Design the magnetic core that carries the winding of a 3 N m, 4,000 rpm pump motor. Positions count from the housing's shoulder.
- Housing: aluminium, 88 mm bore, with a shoulder that narrows to 85 mm. The core must sit tight enough to pass its torque and heat; a set screw also presses on it 35 mm from the shoulder.
- Rotor: 46 mm across, 70 mm long from the shoulder, six magnet poles. Air gap 0.4 to 0.8 mm.
- Winding: nine coils, each round one tooth, laid by needle through the slot mouths. Each slot takes 104 wires of 0.95 mm.
- Each slot also holds a 0.25 mm liner and a T-shaped wedge, with a foot 8.4 x 0.8 mm and a web 0.8 mm thick. Copper may fill half of what remains.
- Field frequency: 4,000/60 x 3 = 200 Hz.
- Volume: 20,000 a year.

At 200 Hz solid iron would heat itself with eddy currents. The core is therefore a stack of stamped 0.35 mm electrical steel sheets, all with one outline, interlocked to 70 mm to match the rotor.

Nine coils need nine teeth. Their sides are parallel, 8 mm apart, so the flux density stays even along them. Each tooth's flux splits both ways round the yoke, which is at least 5.1 mm thick, more than half a tooth.

The slots between are 12.5 mm deep and widen from 10 to 19 mm. Liner and wedge leave about 153 mm², and the copper takes 104 x 0.71 = 74 mm², or 48%. A 2.5 mm mouth lets the needle lay 0.95 mm wire.

The 47.2 mm bore gives an air gap of 0.6 mm. Outside, the core is 88.08 mm, 0.08 mm tight in the housing. Warming the aluminium by 0.08/(88 x 0.000023) = 40 K just frees it, so it is shrunk in with the housing hotter than that.

The model, in build123d:

```python
"""Stator core."""

from math import cos, radians, tan
from build123d import *

TIGHT = 0.04
CORE_L = 70
STATOR_D = 88
STATOR_BORE = 47.2
SLOTS = 9
TOOTH = 8
SLOT_IN = 25.5
SLOT_OUT = 38
SLOT_CORNER = 1
SLOT_MOUTH = 2.5
CUT = Mode.SUBTRACT


def slot_half(x, inset=0):
    """Half the width of a stator slot between parallel teeth."""
    half = radians(180 / SLOTS)
    return x * tan(half) - (TOOTH / 2 + inset) / cos(half)


def slot(inset=0):
    side = [(x, slot_half(x, inset)) for x in (SLOT_OUT - inset, SLOT_IN + inset)]
    with BuildSketch() as sketch:
        Polygon(*side, *[(x, -y) for x, y in side[::-1]], align=None)
        fillet(sketch.vertices(), SLOT_CORNER - inset)
    return sketch.sketch


def lamination(d):
    with BuildSketch() as sketch:
        Circle(d / 2)
        Circle(STATOR_BORE / 2, mode=CUT)
        with PolarLocations(0, SLOTS):
            add(slot(), mode=CUT)
        with PolarLocations(SLOT_IN, SLOTS):
            Rectangle(6, SLOT_MOUTH, mode=CUT)
    return sketch.sketch


with BuildPart() as part:
    extrude(lamination(STATOR_D + 2 * TIGHT), CORE_L)

result = part.part
```
